- Holds a corrugated cable conduit against the outside of a robot's lower arm.
- The conduit is 42.5 mm over its ribs and runs straight at this point.
- It lies on a raised cast pad whose flat top measures about 95 mm across the conduit and 29 mm along it.
- The pad has two M6 threads, 68 mm apart, one on each side of the conduit's middle line.
- Beyond the clamp the conduit loops freely to a moving joint, which tugs at it and tries to twist it with every cycle.
- The conduit must not be crushed, and must come out without being threaded through.
- Wet, dusty foundry air.
- Two places on each robot: 600 a year.

The conduit has to be held without slipping and still come out sideways, which calls for a saddle screwed down on both sides. It is a strip of 2 mm steel, 24 mm wide, cut by laser, bent four times and zinc plated against the wet.

Inside, the saddle is 41.5 mm high. The 42.5 mm conduit is therefore squeezed by 1 mm when the feet meet the pad, and the feet stop it from being crushed any further. The inside width is 43 mm, so the conduit goes in with 0.5 mm to spare. Flattened by 1 mm, it spreads by about 0.9 mm, so the sides then press on it lightly too, by about 0.2 mm each.

Each foot has a 6.6 mm hole, and the holes are 68 mm apart to suit the threads. The clamp is 86 mm long over its feet, so it stays within the pad's flat top.

The model, in FreeCAD:

```python
"""Conduit clamp. Holds the conduit on the lower arm."""

import math
import FreeCAD as App
import Part
from FreeCAD import Vector


def path(points):
    """Closed wire through (x, z) points; a third number rounds that corner."""
    spots = [Vector(x, 0, z) for x, z, radius in points]
    corners = []
    for k, here in enumerate(spots):
        start = end = here
        arc = []
        radius = points[k][2]
        if radius:
            a = (spots[k - 1] - here).normalize()
            b = (spots[(k + 1) % len(spots)] - here).normalize()
            half = a.getAngle(b) / 2
            start = here + a * (radius / math.tan(half))
            end = here + b * (radius / math.tan(half))
            middle = here + (a + b).normalize() * (radius / math.sin(half) - radius)
            arc = [Part.Arc(start, middle, end).toShape()]
        corners.append((start, arc, end))
    edges = []
    for k, (start, arc, end) in enumerate(corners):
        edges.append(Part.LineSegment(corners[k - 1][2], start).toShape())
        edges += arc
    return Part.Wire(edges)


def strip(points, t):
    """Section of a folded sheet: t thick to the left of a line, bent to an inside radius of t."""
    spots = [Vector(x, 0, z) for x, z in points]
    ways = [(b - a).normalize() for a, b in zip(spots, spots[1:])]
    near, far = [], []
    for here, a, b in zip(spots, [ways[0], *ways], [*ways, ways[-1]]):
        there = here + Vector(-a.z - b.z, 0, a.x + b.x) * (t / (1 + a.dot(b)))
        turn = a.x * b.z - a.z * b.x
        radii = (0, 0) if abs(turn) < 1e-9 else (2 * t, t) if turn > 0 else (t, 2 * t)
        near.append((here.x, here.z, radii[0]))
        far.append((there.x, there.z, radii[1]))
    return near + far[::-1]


CLEARANCE = {3: 3.4, 4: 4.5, 5: 5.5, 6: 6.6, 8: 9, 10: 11, 12: 13.5, 16: 17.5}

SHEET = 2
CLAMP_SCREWS = [(-34, 0), (34, 0)]
CONDUIT = 42.5

SQUEEZE = 1
CONDUIT_SADDLE = CONDUIT - SQUEEZE
width = CONDUIT - 1.5
high = CONDUIT_SADDLE

half, foot = width / 2 + 1, CLAMP_SCREWS[1][0] + 9

section = strip([(-foot, 0), (-half, 0), (-half, high), (half, high), (half, 0), (foot, 0)], SHEET)
clamp = Part.Face(path(section)).extrude(Vector(0, 24, 0))
clamp.translate(Vector(0, -12, 0))

holes = [Part.makeCylinder(CLEARANCE[6] / 2, SHEET + 2, Vector(x, y, -1)) for x, y in CLAMP_SCREWS]
result = clamp.cut(holes)
Part.show(result)
```
